In front of a prosthetic knee's turning drum stands a fixed shield, and rain can run down between the two into the calf. This gap needs closing.

- Drum: 80 mm diameter; its smooth surface runs from 18 mm on one side of the leg's middle to 33 mm on the other.
- Shield's inner face: upright, 41.3 mm ahead of the drum's axis, which leaves a 1.3 mm gap at axis height.
- The drum turns back and forth through 120° at up to 300°/s, and must not be braked noticeably.
- Splashes only, no pressure.
- 200 a year.

A 1.3 mm gap with casting tolerance calls for something soft that fills it without a fitted size. I use a plain strip of closed-cell foam, cut from 2 mm sheet, so no mould is needed.

Fitted at axis height, the foam is squeezed to 1.3 mm, or by 35%. At 6 mm wide, the drum's curve opens the gap by only 0.1 mm at the strip's edges, so the whole width stays in contact. A slip film on the drum side keeps the drag low.

The strip is 50 mm long and so stays on the smooth part of the drum. Its corners are rounded to 1 mm.

The part in build123d (millimetres):

```python
"""Shield seal, drawn about its own middle: x runs along the drum's axis, z from the shield toward the drum.

In place, its middle lies at axis height, 7 mm from the leg's middle toward the drum's 33 mm side.
"""

from build123d import *

SHIELD_SEAL = (50, 6, 2)
ADD = Mode.ADD
Z = Vector(0, 0, 1)


def outline(points, grow=0):
    """A polygon of (u, v) or (u, v, corner radius), grown all round."""
    with BuildSketch(mode=Mode.PRIVATE) as sketch:
        corners = [p[:2] for p in points]
        turning = sum(a[0] * b[1] - a[1] * b[0] for a, b in zip(corners, corners[1:] + corners[:1]))
        Polygon(*(corners if turning > 0 else corners[::-1]), align=None)
        for u, v, radius in (p for p in points if len(p) == 3):
            fillet(sketch.vertices().sort_by_distance((u, v, 0))[0], radius)
        if grow:
            offset(amount=grow, kind=Kind.INTERSECTION)
    return sketch.sketch


def box(u0, v0, u1, v1, radius=0):
    """A rectangle between two corners."""
    return outline([(u, v, radius) if radius else (u, v) for u, v in ((u0, v0), (u1, v0), (u1, v1), (u0, v1))])


def patch(centre, width, height, radius=0):
    """A rectangle about its centre."""
    return box(centre[0] - width / 2, centre[1] - height / 2, centre[0] + width / 2, centre[1] + height / 2, radius)


def along_z(sketch, z0, z1, mode=ADD):
    """Extrudes a sketch drawn in (x, y)."""
    return extrude(Plane.XY.offset(z0) * sketch, z1 - z0, dir=Z, mode=mode)


with BuildPart() as strip:
    along_z(patch((0, 0), *SHIELD_SEAL[:2], 1), 0, SHIELD_SEAL[2])

result = strip.part
```
